- Closes the belt case on the side of a pool robot and carries two bump rollers.
- Datum: robot's middle at floor level; x outward, y lengthwise, z up.
- Side plate ends at x = 169, where its outline lies 0.4 mm outside these corners (y, z, radius): (±147, 104, 3), (±200, 35, 32), (±163, 4, 30), (±112, 18, 80).
- Screw pillars for 4.2 mm screws end at x = 189.5, at (±112, 93) and (±81, 53).
- Two belt guide pins need support at (±32.7, 74.35): 6.9 mm ends from x = 190.05 to 197.2, each pushing sideways with about 100 N. The pins are eccentric, by 1.5 mm, and tension the belt; a hexagon 3 mm deep in the side plate holds their setting, so the cover must keep them from sliding out.
- Pulleys inside, at (0, 66) and (±155, 45), have 42 mm flanges that reach x = 191; their screw heads reach x = 194.5.
- Bump rollers, 20 mm across and 22 long, turn about y on 4 x 30 mm pins at x = 204, y = ±64, z = 30.
- A 90 x 52 mm label goes on the outer face, centred at (-4, 69).
- Chlorinated water, sun, knocks against walls. The belt case floods and empties through holes in the side plate, so the cover needs no seal.
- 40,000 a year.

The cover has to be a shell and a bearing support at once, in full sun, so I mould it in ASA with 2.5 mm walls. The face lies at x = 200, which leaves 3 mm over the pulley screws and a flat place for the label. The sloping wall passes about 1 mm from the flanges of the two end pulleys. Two bosses reach in from the face to x = 190.15; their sockets taper from about 7.4 to 7.2 mm, so the guide pins' ends enter easily and are held on both sides of the belt. The sockets' floors at x = 197.5 let the pins slide out by only 0.3 mm. The screws sit in 10.5 mm wells, with their heads below the face.

Each bump roller sits in a window between two lugs about 3.5 mm thick. The lugs stop at x = 209 and the roller stands 5 mm beyond them, so the roller meets the wall first. Their holes are 3.96 mm, a press fit for the grooved pins; slides in the mould form them. The window's sides run on at the same taper to the lugs' tips at x = 209, so the steel between the lugs draws straight out. If they ended just over the face, at x = 201, the lugs would overhang the window by 0.19 mm a side from there outward, an undercut that scrapes as the mould opens. The taper leaves the lugs 3.5 mm thick at the pins. Pads 1.2 mm high thicken both noses.

The part in CadQuery (millimetres):

```python
"""Lower cover."""

import math
import cadquery as cq

WALL = 2.5
DRAFT = 1
FINE_DRAFT = 0.6
PLAY = 0.3  # between mouldings
CORNER_R, ROOT_R = 1.25, 0.6  # inside corners between walls, and at the feet of ribs and bosses
CLEAR_D = 4.6
PLATE_X = 160
PLATE_RIM_X = 169
LOWER_RIM_X, LOWER_RIM = 191, [(147, 104, 3), (200, 35, 32), (163, 4, 30), (112, 18, 80)]  # half
LOWER_FACE_X, LOWER_FACE = 200, [(126, 102, 3), (171, 42, 16), (149, 29, 14), (106, 36, 80)]  # half
LOWER_SCREWS = [(-112, 93), (112, 93), (-81, 53), (81, 53)]
CORNER_PAD, CORNER_PAD_H = [(205, 84), (148, 46, 14), (140, 0), (205, 0)], 1.2  # raised over each nose of the lower cover
LOWER_WELL_D, LOWER_BOSS_X = 10.5, 189.5
SIDE_ROLLER_X, SIDE_ROLLER_Y, SIDE_ROLLER_Z = 204, 64, 30
SIDE_ROLLER_D = 20
SIDE_ROLLER_L = 22
SIDE_PIN_D = 4
SIDE_PIN_L = 30
BEARING_W = 7
PULLEY_FACE_Z = 5.5
PULLEY_L = 22
PULLEY_X = PLATE_X + BEARING_W
BELT_X = PULLEY_X + (PULLEY_FACE_Z + PULLEY_L) / 2
GUIDE_Y = 34
GUIDE_Z = 73.6
GUIDE_L = 18
GUIDE_STUB_D = 7
GUIDE_THROW = 1.5
GUIDE_SET = 30  # degrees of the throw under the level, at the middle of its range
GUIDE_TO = BELT_X + GUIDE_L / 2 + PLAY


def slope(degrees):
    return math.tan(math.radians(degrees))


def whole(half):
    """An outline from its half."""
    return [(-p[0], *p[1:]) for p in reversed(half) if p[0]] + list(half)


def inset(outline, by):
    """The outline with all its sides moved inward."""
    corners = [cq.Vector(*p[:2]) for p in outline]
    turn = math.copysign(1, sum(a.cross(b).z for a, b in zip(corners, corners[1:] + corners[:1])))
    moved = []
    for k, p in enumerate(outline):
        come = (corners[k] - corners[k - 1]).normalized()
        go = (corners[(k + 1) % len(corners)] - corners[k]).normalized()
        shift = cq.Vector(-come.y - go.y, come.x + go.x) * (turn * by / (1 + come.dot(go)))
        radius = p[2] if len(p) > 2 else 0
        moved.append((p[0] + shift.x, p[1] + shift.y, radius and max(radius - math.copysign(1, come.cross(go).z * turn) * by, 0.4)))
    return moved


def border(outline, plane, height=lambda v: 0):
    """The wire of an outline, with its corners rounded."""
    corners, rounds, edges = [cq.Vector(*p[:2]) for p in outline], [], []
    for k, p in enumerate(outline):
        here, radius = corners[k], p[2] if len(p) > 2 else 0
        points = [here]
        if radius:
            back = (corners[k - 1] - here).normalized()
            on = (corners[(k + 1) % len(corners)] - here).normalized()
            half = math.acos(max(back.dot(on), -1)) / 2
            reach = radius / math.tan(half)
            points = [here + back * reach, here + (back + on).normalized() * (radius / math.sin(half) - radius), here + on * reach]
        rounds.append([plane.toWorldCoords((q.x, q.y, height(q.y))) for q in points])
    for points, following in zip(rounds, rounds[1:] + rounds[:1]):
        if len(points) == 3:
            edges.append(cq.Edge.makeThreePointArc(*points))
        edges.append(cq.Edge.makeLine(points[-1], following[0]))
    return cq.Wire.assembleEdges(edges)


def loft(levels, ruled):
    """A body through (x, outline) levels."""
    return cq.Solid.makeLoft([border(outline, cq.Plane.named("YZ", (x, 0, 0))) for x, outline in levels], ruled)


def stack(*levels):
    """A faceted body through (x, outline) levels."""
    return loft(levels, True)


def rounded_stack(mouth, shoulder, floor):
    """A room through these three levels, rounded at its shoulder and round its floor."""
    def toward(start, end, part):
        return start[0] + part * (end[0] - start[0]), [tuple(u + part * (v - u) for u, v in zip(p, q)) for p, q in zip(start[1], end[1])]

    def bend(start, corner, end):
        return loft((start, toward(toward(start, end, 0.5), corner, 0.45), end), False)

    wall, bevel = CORNER_R / (shoulder[0] - mouth[0]), CORNER_R / (floor[0] - shoulder[0])
    below, above, last = toward(shoulder, mouth, wall), toward(shoulder, floor, bevel / 2), toward(floor, shoulder, bevel)
    return stack(mouth, below).fuse(
        bend(below, shoulder, above),
        stack(above, last),
        bend(last, floor, (floor[0], inset(floor[1], CORNER_R))),
        glue=True,
    )


def blade(outline, plane, thickness, root, draft=FINE_DRAFT):
    """A rib of that outline, centred on the plane, that thins with its distance from v = root."""
    return cq.Solid.makeLoft([border(outline, plane, lambda v: side * (thickness / 2 - abs(v - root) * slope(draft))) for side in (-1, 1)], True)


def turned(outline):
    """A body of revolution about z from its outline (r, z)."""
    return cq.Solid.revolve(border(outline, cq.Plane.named("XZ")), [], 360, cq.Vector(0, 0, 0), cq.Vector(0, 0, 1))


def post(d, start, end, draft=DRAFT):
    """A round boss or core pin along z that narrows toward its end."""
    return turned([(0, start), (d / 2, start), (d / 2 - abs(end - start) * slope(draft), end), (0, end)])


def boss(d, foot, top, draft=DRAFT):
    """A post that stands with a rounded root on the wall at its foot."""
    sunk, skirt = foot - math.copysign(0.5, top - foot), d / 2 + ROOT_R + 0.1
    return turned([(0, sunk), (skirt, sunk), (skirt, foot), (d / 2, foot, ROOT_R), (d / 2 - abs(top - foot) * slope(draft), top), (0, top)])


def on_side(shape, points):
    """The shape at places (y, z), with its own z along the product's x."""
    return cq.Workplane("YZ").pushPoints(points).eachpoint(lambda loc: shape.moved(loc), True)


def lower_rim(x, by=0):
    """The outline that side plate and lower cover share, at that x."""
    return inset(whole(LOWER_RIM), by - (LOWER_RIM_X - x) * slope(DRAFT))


GUIDE_SEATS = [(side * (GUIDE_Y - GUIDE_THROW * math.cos(math.radians(GUIDE_SET))), GUIDE_Z + GUIDE_THROW * math.sin(math.radians(GUIDE_SET))) for side in (-1, 1)]


def lower_body(depth, form=stack):
    return form(
        (PLATE_RIM_X, lower_rim(PLATE_RIM_X, depth)),
        (LOWER_RIM_X - 0.7 * depth, lower_rim(LOWER_RIM_X, depth)),
        (LOWER_FACE_X - depth, inset(whole(LOWER_FACE), 0.25 * depth)),
    )


SIDE_ROLLERS = [(-SIDE_ROLLER_Y, SIDE_ROLLER_Z), (SIDE_ROLLER_Y, SIDE_ROLLER_Z)]
LUG_T = (SIDE_PIN_L - SIDE_ROLLER_L) / 2 - PLAY


def roller_window(y, z):
    """Its taper runs on past the lugs' tips, so that the steel between the lugs draws straight out."""
    wide, high = SIDE_ROLLER_L + 2 * PLAY, SIDE_ROLLER_D - 1
    return (
        cq.Workplane("YZ", origin=(LOWER_RIM_X - 1, y, z))
        .rect(wide - 0.1, high - 1.4)
        .workplane(offset=LOWER_FACE_X + 12 - (LOWER_RIM_X - 1))
        .rect(wide + 0.7, high + 1.4)
        .loft(ruled=True)
    )


def roller_pin_hole(y, z):
    return cq.Workplane("XZ", origin=(SIDE_ROLLER_X, y, z)).circle((SIDE_PIN_D - 0.04) / 2).extrude(SIDE_PIN_L / 2 + 1, both=True)


reach = SIDE_ROLLER_X + 8
lug = [(SIDE_ROLLER_Z - 8.5, LOWER_RIM_X - 1), (SIDE_ROLLER_Z + 9.5, LOWER_RIM_X - 1), (SIDE_ROLLER_Z + 9, LOWER_FACE_X), (SIDE_ROLLER_Z + 1.5, reach - 3, 2), (SIDE_ROLLER_Z - 4.5, reach - 3, 3)]

pad_end = LOWER_FACE_X + 2
pad = cq.Workplane(obj=lower_body(-CORNER_PAD_H)).intersect(
    stack((PLATE_RIM_X, CORNER_PAD), (pad_end, inset(CORNER_PAD, (pad_end - PLATE_RIM_X) * slope(2))))
)

cover = cq.Workplane(obj=lower_body(0)).union(pad).union(pad.mirror("XZ"))
for y, _ in SIDE_ROLLERS:
    for side in (-1, 1):
        middle = cq.Plane((0, y + side * (SIDE_PIN_L - LUG_T) / 2, 0), (0, 0, 1), (0, 1, 0))
        cover = cover.union(blade(lug, middle, LUG_T + 0.3, LOWER_RIM_X - 1))
cover = cover.cut(lower_body(WALL, rounded_stack))

cover = cover.union(on_side(boss(LOWER_WELL_D + 4, LOWER_FACE_X - WALL, LOWER_BOSS_X), LOWER_SCREWS))
cover = cover.cut(
    cq.Workplane("YZ", origin=(LOWER_BOSS_X, 0, 0))
    .pushPoints(LOWER_SCREWS)
    .circle(CLEAR_D / 2)
    .extrude(LOWER_FACE_X - LOWER_BOSS_X)
)

# these sockets carry the guide pins' ends, and keep them in their setting
cover = cover.union(on_side(boss(GUIDE_STUB_D + 7, LOWER_FACE_X - WALL, GUIDE_TO + 0.1), GUIDE_SEATS))
cover = cover.cut(on_side(post(GUIDE_STUB_D + 0.45, GUIDE_TO, LOWER_FACE_X - WALL), GUIDE_SEATS))

cover = cover.cut(on_side(post(LOWER_WELL_D, LOWER_FACE_X + 1, LOWER_BOSS_X + WALL), LOWER_SCREWS))
for y, z in SIDE_ROLLERS:
    cover = cover.cut(roller_window(y, z)).cut(roller_pin_hole(y, z))

result = cover
```
